Where a bus duct section's bars stand out of the housing, their thin film sleeves can be scuffed while the section is carried and pushed into the next joint. Each of the four bars needs a guard over its sleeve there; that makes 8,000 a year.

The sleeved bar is 6.8 x 40.8 mm with 1.4 mm corner radii. Along it, from the face panel's edge and positive inward:

- the sleeve begins at -44, and the bare copper in front of it must stay bare for the joint;
- the housing's rails begin at -20;
- from -43 inward, insulating fins stand beside the bars, 12.5 mm apart where a bar has one on each side;
- at 5.25 a comb begins, with slots 7.6 mm wide in which the sleeved bar needs its side play.

The guard is fitted after the bars have been threaded through their supports. It sees no electrical duty of its own. Expect up to 95 °C at the bar, estimated and still to be tested.

What has to be protected is a film edge and some 24 mm of sleeve in the open. Since the bars are already in their supports, the guard is wound on in place: self-adhesive polyester tape, two turns, 0.4 mm thick in all. It needs no tool of its own, and scuffs wear the tape before they reach the insulation.

The tape is 48 mm wide and covers the length from -44 to 4 in one strip. Its front edge lies flush with the sleeve's, so it holds that edge down and leaves the copper bare.

It stops 1.25 mm before the comb for a reason. Over the tape the bar is 7.6 mm thick, exactly a slot's width, and would have no side play left there. Between the fins there is room enough: (12.5 - 7.6) / 2 = 2.45 mm on each side.

CAD program (OpenSCAD, mm):

```openscad
// End tape. It guards the film where the section is handled and joined.
// y = 0 is its front edge, which lies at -44 from the face panel's edge; y runs inward, and x = z = 0 is the bar's middle line.

$fn = 96;

bar_t = 6;
bar_h = 40;
bar_r = 1;
film = 0.4;  // two layers of polyester
tape_w = 48;
tape_t = 0.4;  // two turns over the length that stands out of the housing

length = tape_w;
inner = film;
outer = film + tape_t;

// The plane of x and z at y; it extrudes toward -y, to the tape's front edge.
module across(y) {
    translate([0, y, 0]) rotate([90, 0, 0]) children();
}

module rounded_rectangle(w, h, r) {
    offset(r = r) square([w - 2 * r, h - 2 * r], center = true);
}

across(length)
    linear_extrude(height = length)
        difference() {
            rounded_rectangle(bar_t + 2 * outer, bar_h + 2 * outer, bar_r + outer);
            rounded_rectangle(bar_t + 2 * inner, bar_h + 2 * inner, bar_r + inner);
        }
```
